This shaft carries the slow output of a toy gearbox to a cam at each end. Distances are from the gearbox's middle plane.

- A gear hub, 4.4 mm across at its end, sits between 2.9 and 5.9 mm on the right and must turn with the shaft.
- A cam on each side, with a 5 mm hub, takes the shaft from 7 mm out to a blind floor at 13 mm. Both cams must turn with it and keep their angle to each other.
- The bores of these three will be moulded to suit the section you choose.
- Between them a gear with a round 2.08 mm bore, 5 mm long, spins freely on the shaft at about 500 rpm.
- Torque is up to 12 N mm, and one cam may take all of it. Speed is 31 rpm.
- The cams' hubs are the bearings.
- Dry use. 100,000 a year.

Three hubs must turn with this shaft while a fourth part spins on it, all within a 2.08 mm bore. A plain hexagon does both jobs along its whole length, with no flats, steps or pins to machine. It also holds the two cams at the angle at which they are pressed on.

I choose 1.7 mm across flats. The corners then measure 1.7 / cos 30° = 1.96 mm, which leaves the loose gear 0.12 mm of play. That gear runs on six edges, so the cut pieces are tumbled to take off burrs and then nickel plated.

Taken as a 1.7 mm round bar, the section sees 16 × 12 / (π × 1.7³) = 12 MPa at full torque, which is low for C45 steel.

The length is 26 mm, from one cam's floor to the other's, so the shaft is held endways without clips. Drawn hexagonal wire gets its shape just by cutting to length.

CAD program (CadQuery, mm):

```python
"""Long shaft."""

import math
import cadquery as cq

HEX_FLATS = 1.7
LONG_HEX = 26

length = LONG_HEX

result = cq.Workplane("XY").polygon(6, 2 * HEX_FLATS / math.sqrt(3)).extrude(length / 2, both=True)
```
